A gear reducer's output turns on crossed rollers, and this ring is the half of their split outer race next to the housing; 3,000 are needed a year. From the housing's joint face, z = 0, plus toward the output, a Ø44.98 spigot stands 4.5 mm in with a 45 × 1 O-ring round its root, and eight M3 screws pass on Ø54 from 22.5°. The other half-ring starts at z = 7.5 with a Ø49 socket 2.5 deep, and is held by four more, from 45°, that reach 6.5 mm in. Rollers of Ø4 × 3.9 circle on Ø42 at z = 9.75, axes at 45°, round an inner ring of Ø41.2. A 1.5 × 12 spring dowel on Ø54.5 at 0° is held here and locates both neighbours. The output sees 6.79 kN sideways or 57.6 Nm of tilt, and everything sits in a Ø63 bore.

Rollers under 6.79 kN need a hard race, so the ring is 100Cr6, turned from tube, drilled and tapped while soft, then hardened through. The raceway is ground in one holding with the pilot and the socket, which keeps rollers, housing and second half on one axis.

It is Ø60 outside, clear of the Ø63 bore. The 45° race gives each roller 3.08 mm of flank. A Ø48.995 pilot, 2 mm long, enters the other half with 0.005 mm of play. The socket is 4.8 mm deep, so the 4.5 mm spigot never bottoms and the flat faces meet. A step of Ø47.6 × 0.8 at its mouth squeezes the 1 mm O-ring by a fifth. Eight Ø3.4 holes pass the long screws, and four M3 threads run through the 7.5 mm rim. The dowel is a press fit in a Ø1.5 hole and stands out 2.25 mm at each face.

CAD program (FreeCAD, mm):

```python
"""Front ring. The half of the outer ring that sits on the housing's spigot and holds its O-ring; its own pilot centres the rear ring.

The housing's joint face, z = 0 in the brief, lies at Z = -19.5 here, and the output is toward -Z.
"""

import math
import FreeCAD as App
import Part
from FreeCAD import Vector

M3, M4, M5 = 3, 4, 5
CLEAR_D = {M3: 3.4, M4: 4.5, M5: 5.3}  # ISO 273 medium, M5 fine
EDGE = 0.3
GROUND_SLIP = 0.005
BODY_D = 60
JOINT_Z = -19.5
SPIGOT_D, SPIGOT_L = 45, 4.5  # the socket's bore, and the length of the housing's spigot that centres the ring
RING_CIRCLE, MOUNT_SCREWS, JOIN_SCREWS = 54, 8, 4
RING_CLOCK = 180 / MOUNT_SCREWS  # the outer rings' first mounting hole, from their own X axis
JOIN_START = 180 / JOIN_SCREWS
CLOCK_DOWEL_D = 1.5
SPLIT_Z = -27
ROLLER_D = 4
ROLLER_CIRCLE = 42
VEE = ROLLER_D / math.sqrt(2)  # from a roller's centre to the corner of its groove
LAND_GAP = 0.4  # from the roller circle to each ring's land
RELIEF_W = 0.5  # wheel run-out in the corner of each groove
STEP_D, STEP_L = 49, 2  # the front ring's ground pilot in the rear ring
CLOCK_CIRCLE = (STEP_D + BODY_D) / 2  # the clocking dowel stands in the middle of the rear ring's rim
ROLLER_Z = SPLIT_Z - STEP_L - RELIEF_W / 2
RACE_D, RACE_HALF = ROLLER_CIRCLE + 2 * VEE - RELIEF_W, VEE - LAND_GAP  # where the outer raceways end; half of a groove's mouth
OUTER_LAND_D = ROLLER_CIRCLE + 2 * LAND_GAP
SOCKET_DEPTH = SPIGOT_L + 0.3  # takes the housing's spigot
CASE_GLAND_D = 47.6
CASE_GLAND_DEPTH = 0.8


def rims(part, *circles):
    """The round edges about the axis, each given as (diameter, z)."""
    rounds = [e for e in part.Edges if isinstance(e.Curve, Part.Circle) and e.isClosed()]
    return [e for d, z in circles for e in rounds
            if abs(2 * e.Curve.Radius - d) < 1e-4 and (e.Curve.Center - Vector(0, 0, z)).Length < 1e-4]


def half_section(*corners):
    """The face of a turned piece, from corners given as (diameter, z)."""
    points = [Vector(d / 2, 0, z) for d, z in corners]
    return Part.Face(Part.makePolygon(points + points[:1]))


def through_holes(diameter, circle, count, start):
    """Drills for evenly spaced holes, the first at the angle start."""
    drills = []
    for i in range(count):
        angle = math.radians(start + i * 360 / count)
        base = Vector(circle / 2 * math.cos(angle), circle / 2 * math.sin(angle), SPLIT_Z - 1)
        drills.append(Part.makeCylinder(diameter / 2, JOINT_Z - SPLIT_Z + 2, base))
    return drills


gland_z, socket_z = JOINT_Z - CASE_GLAND_DEPTH, JOINT_Z - SOCKET_DEPTH
step_d, step_z = STEP_D - GROUND_SLIP, SPLIT_Z - STEP_L
ring = half_section(
    (RACE_D, step_z), (step_d, step_z), (step_d, SPLIT_Z), (BODY_D, SPLIT_Z), (BODY_D, JOINT_Z), (CASE_GLAND_D, JOINT_Z),
    (CASE_GLAND_D, gland_z), (SPIGOT_D, gland_z), (SPIGOT_D, socket_z), (OUTER_LAND_D, socket_z),
    (OUTER_LAND_D, ROLLER_Z + RACE_HALF)).revolve(Vector(0, 0, 0), Vector(0, 0, 1), 360)
ring = ring.makeChamfer(EDGE, rims(ring, (step_d, step_z), (BODY_D, SPLIT_Z), (BODY_D, JOINT_Z), (SPIGOT_D, gland_z)))
ring = ring.makeFillet(EDGE, rims(ring, (step_d, SPLIT_Z)))

drills = through_holes(CLEAR_D[M3], RING_CIRCLE, MOUNT_SCREWS, RING_CLOCK)
drills += through_holes(M3, RING_CIRCLE, JOIN_SCREWS, JOIN_START)
drills += through_holes(CLOCK_DOWEL_D, CLOCK_CIRCLE, 1, 0)
for drill in drills:
    ring = ring.cut(drill)
sink_r = CLOCK_DOWEL_D / 2 + EDGE
ring = ring.cut(Part.makeCone(0, sink_r, sink_r, Vector(CLOCK_CIRCLE / 2, 0, JOINT_Z - sink_r)))

result = ring
Part.show(result)
```
